A signal cable, 6.2 mm thick, leaves our motor's rear cover through a slanted face, and a rubber bush has to be held there so that it seals and grips. Design the piece that presses on the bush.

Datum is the point where the cable's axis crosses the face. The face is about 20.7 mm wide and runs from 6.9 mm in front of that point to 7.1 mm behind it, leaning 30° to the motor's axis. The bush is 9.4 mm across and 3.2 mm long, with a 5.7 mm bore that is stretched over the cable. Two M2.5 threads lie 7.3 mm to either side. Nothing may stand more than 0.5 mm ahead of the plane that is square to the motor's axis at the face's front edge. People tug the cable during swaps, and the area gets sprayed. Quantity is 3,000 a year.

Two screws must squeeze the bush by a fixed amount, however hard they are tightened. So the clamp bottoms on the face, and a pocket 2.7 mm deep takes the 3.2 mm bush, which leaves 0.5 mm of squeeze.

Rubber keeps its volume, though. A bush 9.4 mm across holds about 140 mm³, while the closed pocket has only about 111 mm³ round the cable, so the clamp would stand off the face or crush the cable before it bottomed. A pocket wide enough for that bush would leave only 0.5 to 0.7 mm of wall beside the screw holes. So I'm asking the bush's designer to bring it down from 9.4 to 8.4 mm across, which is about 96 mm³, and the pocket is drawn 1 mm wider than that, at 9.4 mm. Moulded 0.2 mm too wide and 0.1 mm too long, the smaller bush holds about 108 mm³ and still fits. It doesn't fill the pocket, so only its stretch and the 0.5 mm of squeeze hold the cable; whether that withstands a tug has to be tried on a sample before the bush is ordered.

It is moulded in PBT-GF30, parted at its underside, with 3° of draft. The outline follows the face, 14 by 20.7 mm with 1 mm corners. At 4.2 mm thick it keeps 1.5 mm over the pocket. The cable hole is 6.6 mm, so the plastic clears the jacket and only the rubber grips it.

About 1 mm of wall remains between the pocket and each 2.9 mm screw hole. The front end is cut back at 30°, square to the motor's axis; a plain block would lean about 2 mm past that plane.

The model, in OpenSCAD:

```openscad
// Cable clamp.

$fn = 96;
eps = 0.01;

NOTCH_R = 0.4;  // inside corners of mouldings
GASKET_AT = 67;
REAR_AT = 84;
COVER_DRAFT = 1.3;
CLEAR = 2.9;
GASKET_GAP = 1.6;
COVER_AT = GASKET_AT + GASKET_GAP;
COVER_L = REAR_AT - COVER_AT;
OUTLET_W = 21;
OUTLET_ANGLE = 30;
OUTLET_L = 14;
OUTLET_CABLE = 6.9;
CORNER_R = 1;
CLAMP_T = 4.2;
CLAMP_SCREW_Y = 7.3;
CLAMP_DRAFT = 3;
CABLE_HOLE = 6.6;
BUSH_D = 8.4;
BUSH_ROOM = 1;  // the pocket is this much wider, for the rubber that the squeeze drives outward
BUSH_POCKET = 2.7;
NOSE_Z = 0.4;

// How far a drafted face moves over a length.
function lean(length, angle) = length * tan(angle);

front = OUTLET_CABLE;
rear = OUTLET_CABLE - OUTLET_L;
pocket = (BUSH_D + BUSH_ROOM) / 2;
width = OUTLET_W - 2 * lean(COVER_L / 2, COVER_DRAFT);

module body() {
    hull()
        for (x = [rear + CORNER_R, front - CORNER_R], y = [-1, 1])
            translate([x, y * (width / 2 - CORNER_R), 0])
                cylinder(h = CLAMP_T, r1 = CORNER_R, r2 = CORNER_R - lean(CLAMP_T, CLAMP_DRAFT));
}

// the nose is cut square to the motor's axis
module nose_cut() {
    top = CLAMP_T + eps;
    rotate([90, 0, 0])
        linear_extrude(height = 2 * OUTLET_W, center = true)
            polygon([
                [front, NOSE_Z],
                [front, top],
                [front - lean(top - NOSE_Z, OUTLET_ANGLE), top]
            ]);
}

module bush_pocket() {
    steps = 24;
    notch_x = pocket + lean(NOTCH_R, CLAMP_DRAFT) - NOTCH_R / cos(CLAMP_DRAFT);
    notch_z = BUSH_POCKET - NOTCH_R;
    rotate_extrude()
        polygon(concat(
            [[0, -eps], [pocket + lean(BUSH_POCKET + eps, CLAMP_DRAFT), -eps]],
            [for (i = [0:steps])
                let (a = CLAMP_DRAFT + (90 - CLAMP_DRAFT) * i / steps)
                [notch_x + NOTCH_R * cos(a), notch_z + NOTCH_R * sin(a)]],
            [[0, BUSH_POCKET]]
        ));
}

module hole(d) {
    translate([0, 0, -eps])
        cylinder(h = CLAMP_T + 2 * eps, d = d);
}

difference() {
    body();
    nose_cut();
    bush_pocket();
    hole(CABLE_HOLE);
    for (y = [-CLAMP_SCREW_Y, CLAMP_SCREW_Y])
        translate([0, y, 0])
            hole(CLEAR);
}
```
